- A clean bench's stand has two flat end frames, 1,720 mm apart inside. Three identical rails hold them together: one low down at mid-depth, and two at the rear, 425 mm apart in height.
- Each rail end is closed by a 10 mm plate, 40 × 40 mm with 5 mm corners and a central M10 thread. The plates bear on the end frames.
- A 40 mm square upright joins the two rear rails at mid-length.
- Sideways on a 10° slope, the bench pushes with 265 kg × 9.81 × sin 10° = 451 N at 670 mm above the floor. The rear rails resist the leaning: 451 × 670 / 1,720 / 2 = 88 N, up or down, at each rail end.
- It is used indoors and wiped with 70% ethanol. The year's need is 1,200.

The rail is a spacer that must also resist bending when the bench is pushed sideways.

- **Length:** 1,700 mm. With a 10 mm plate at each end it fills the 1,720 mm between the end frames.
- **Section:** 40 × 40 mm S235 tube with a 2.5 mm wall and 5 mm outside corners. It has the outline of the end plates, so their welds can be ground flush all round.
- **Strength:** bending is greatest beside the upright, 840 mm from the end frame. 88 N × 840 mm = 74 N·m, and over about 4,100 mm³ that makes 18 MPa. S235 yields at 235 MPa.
- **No holes:** the threads are in the end plates, and the upright is welded to a plain wall. The low rail and both rear rails are therefore one part, with no right way round.
- **Making:** one square saw cut at each end. The plates are welded on and the rail is powder-coated before the stand is bolted together.

The model, in FreeCAD:

```python
"""Long rail."""

import FreeCAD as App
import Part
from FreeCAD import Vector

WIDTH = 1800
SQUARE, SQUARE_WALL, SQUARE_R = 40, 2.5, 5
THREAD_PLATE = 10
LONG_RAIL_L = WIDTH - 2 * (SQUARE + THREAD_PLATE)


def rounded_bar(size, radius, length):
    """Square bar along z about its middle, with rounded long edges."""
    bar = Part.makeBox(size, size, length, Vector(-size / 2, -size / 2, -length / 2))
    long_edges = [e for e in bar.Edges if abs(e.CenterOfMass.z) < 0.001]
    return bar.makeFillet(radius, long_edges)


def square_tube(length):
    """Tube along z about its middle."""
    outside = rounded_bar(SQUARE, SQUARE_R, length)
    inside = rounded_bar(SQUARE - 2 * SQUARE_WALL, SQUARE_R - SQUARE_WALL, length)
    return outside.cut(inside)


result = square_tube(LONG_RAIL_L)
Part.show(result)
```
